The face of our toy robot's head carries everything that looks out of it. 50,000 a year.

Datum: x from the centre plane, z from the eye line, depth rearwards from the head's front edge at the centre. The front is curved to an 80 mm radius about an upright axis. The opening is a figure of eight with 14.7 mm radii about the eyes at x = ±21.5. The bridge between them runs from about z = −12.8 to +5.1 at the centre; its upper edge rises to about +5.5 where it meets the eyes.

Each eye lens is 18.2 mm across, with a 19.6 mm flange behind the plate and a 2.4 mm key on its outer side; a reflector follows it and must stay centred and clocked with it. The camera's barrel is 4.7 mm across, at z = −4. Its board has its front at depth 10.0, with screw holes at z = +2.1 and −10.1. Four 3 mm infrared lamps look out at (±11.8, +7) and (±9.7, +2.2). The lamp board's front is at depth 14.3, with screw holes at (±9, −7). That board is held by the head and carries the face. The holes in both boards are 2.4 mm.

Most of the work is positioning, so the plate and all its seats are one ABS moulding, drawn front to back. It is 2 mm thick, follows the 80 mm curve 0.2 mm behind the head's edge at the eye line, and leaves 0.15 mm round its outline. The head's edge leans back 0.6° for draft, so at the top and bottom of the eyes the plate is only 0.05 mm behind it.

Two posts reach back to the lamp board and two shorter ones to the camera board. They are 4.4 mm across, with cored holes for 2.2 mm tapping screws, which pass the boards' 2.4 mm holes. The lamp board therefore supports the face, and no screw shows from outside.

Each eye has an 18.4 mm hole, smaller than the lens's flange, so the lens cannot come out forwards. A 1.2 mm collar behind the hole centres flange and reflector, and a 2.6 mm slot takes their keys. The collar is open towards the centre. The infrared lamps stand 12 mm from the eye's axis, so their inner sides are at 10.5 mm, inside the collar's outer radius of 11.1 mm.

The camera and lamp holes are countersunk in front.

CAD program (CadQuery, mm):

```python
"""Face plate, in the robot's axes: the eye line is at z = 138, the head's front edge at y = -109.3 with depth toward +y, and +x is the robot's own left."""

import math
import cadquery as cq

PIN_DRAFT = 0.6
PLAY = 0.2
LEAD_IN = 0.3
PILOT_D = 1.7
BOSS_D = 4.4
HEAD_Z = 138.0
HEAD_WALL = 1.8
EYE_X = 21.5
BARREL_R = 16.5
FACE_Y, FACE_R, FACE_T = -109.3, 80.0, 2.0
LENS_D, LENS_FLANGE_D, CAMERA_Z, CAMERA_HOLE_D, INFRARED = 18.2, 19.6, 134.0, 5.0, [(11.8, 145.0), (9.7, 140.2)]
COLLAR_WALL, COLLAR_DEPTH, COLLAR_GAP, KEY_W = 1.2, 4.9, (120, 228), 2.4  # centres and clocks a lens and its reflector; open toward the infrared lamps
CAMERA_Y = -99.3
CAMERA_SCREW = 6.1
FACE_BOARD_Y = -95.0
FACE_SCREW = (9.0, 131.0)


def tan(degrees):
    return math.tan(math.radians(degrees))


def polar(r, degrees):
    return (r * math.cos(math.radians(degrees)), r * math.sin(math.radians(degrees)))


def spun(profile, at):
    """A profile of (radius, y) revolved about the y-wise axis through at, an (x, z)."""
    return cq.Workplane("XY", origin=(at[0], 0, at[1])).polyline(profile).close().revolve(360, (0, 0, 0), (0, 1, 0))


def peg(d, at, start, end, slope=PIN_DRAFT):
    """A round boss or bore, d across at its end and wider by the draft at its start."""
    return spun([(0, start), (d / 2 + abs(end - start) * tan(slope), start), (d / 2, end), (0, end)], at)


def pilot(at, start, end):
    """The cored hole of a tapping screw, with draft and a lead-in."""
    taper = abs(end - start) * tan(PIN_DRAFT)
    r = PILOT_D / 2 + min(taper / 2, 0.05)
    return spun([(0, start), (r + LEAD_IN, start), (r, start + math.copysign(LEAD_IN, end - start)), (r - taper, end), (0, end)], at)


def behind_face(depth):
    """All that lies more than depth behind the curved face."""
    return cq.Workplane("XY", origin=(0, FACE_Y + FACE_R, HEAD_Z - 25)).circle(FACE_R - depth).extrude(50)


def face_y(x, depth):
    return FACE_Y + FACE_R - math.sqrt((FACE_R - depth) ** 2 - x * x)


def infrared_lamps():
    return [(s * x, z) for x, z in INFRARED for s in (1, -1)]


def face_outline():
    """The figure of eight that the face plate fills."""
    radius, heights = BARREL_R - HEAD_WALL - 0.15, (HEAD_Z - 12.5, HEAD_Z + 5.3)
    low, high = ((EYE_X - math.sqrt(radius**2 - (z - HEAD_Z) ** 2), z) for z in heights)
    other = lambda p: (-p[0], p[1])
    side = (EYE_X + radius, HEAD_Z)
    return (
        cq.Workplane("XZ", origin=(0, FACE_Y - 1, 0))
        .moveTo(*low)
        .threePointArc(side, high)
        .threePointArc((0, high[1] - 0.3), other(high))
        .threePointArc(other(side), other(low))
        .threePointArc((0, low[1] - 0.1), low)
        .close()
    )


def camera_screws():
    return [(0, CAMERA_Z + s * CAMERA_SCREW) for s in (1, -1)]


EYE, COLLAR_R = (EYE_X, HEAD_Z), (LENS_FLANGE_D + PLAY) / 2
DEPTH = FACE_BOARD_Y - FACE_Y

plate = face_outline().extrude(-(DEPTH + 1)).intersect(behind_face(0.2)).cut(behind_face(0.2 + FACE_T))

# Posts for the lamp board and the camera, and a slotted collar behind each eye
posts = [*(((s * FACE_SCREW[0], FACE_SCREW[1]), FACE_BOARD_Y) for s in (1, -1)), *((at, CAMERA_Y) for at in camera_screws())]
for at, end in posts:
    plate = plate.union(peg(BOSS_D, at, FACE_Y + 1.8, end))
for at, end in posts:
    plate = plate.cut(pilot(at, end, FACE_Y + 3))

behind_eye = cq.Workplane("XZ", origin=(EYE_X, FACE_Y, HEAD_Z))
gap = behind_eye.polyline([(0, 0), *(polar(LENS_D, a) for a in (COLLAR_GAP[0], 180, COLLAR_GAP[1]))]).close().extrude(-DEPTH)
# On the outer side of the left eye
key_bar = behind_eye.center((1.5 * LENS_D - 0.6) / 2, 0).rect(LENS_D / 2 + 0.6, KEY_W + PLAY).extrude(-DEPTH)
collar = (
    peg(2 * (COLLAR_R + COLLAR_WALL), EYE, FACE_Y, FACE_BOARD_Y)
    .cut(peg(2 * COLLAR_R - 0.1, EYE, FACE_BOARD_Y, FACE_Y))
    .cut(gap)
    .cut(key_bar)
    .intersect(behind_face(FACE_T))
    .cut(behind_face(COLLAR_DEPTH))
)
plate = plate.union(collar).union(collar.mirror("YZ"))

# The eyes, and the countersunk holes of the camera and the infrared lamps
eyes = (
    cq.Workplane("XZ", origin=(0, FACE_Y - 1, 0))
    .pushPoints([(s * EYE_X, HEAD_Z) for s in (1, -1)])
    .circle((LENS_D + PLAY) / 2)
    .extrude(-(DEPTH + 1))
)
plate = plate.cut(eyes)
for d, at in ((CAMERA_HOLE_D, (0, CAMERA_Z)), *((3 + PLAY, at) for at in infrared_lamps())):
    y = face_y(at[0], 0.2)
    plate = plate.cut(spun([(0, y - 0.6), (d / 2 + 0.75, y - 0.6), (d / 2, y + 0.7), (d / 2, y + FACE_T + 0.5), (0, y + FACE_T + 0.5)], at))

result = plate
```
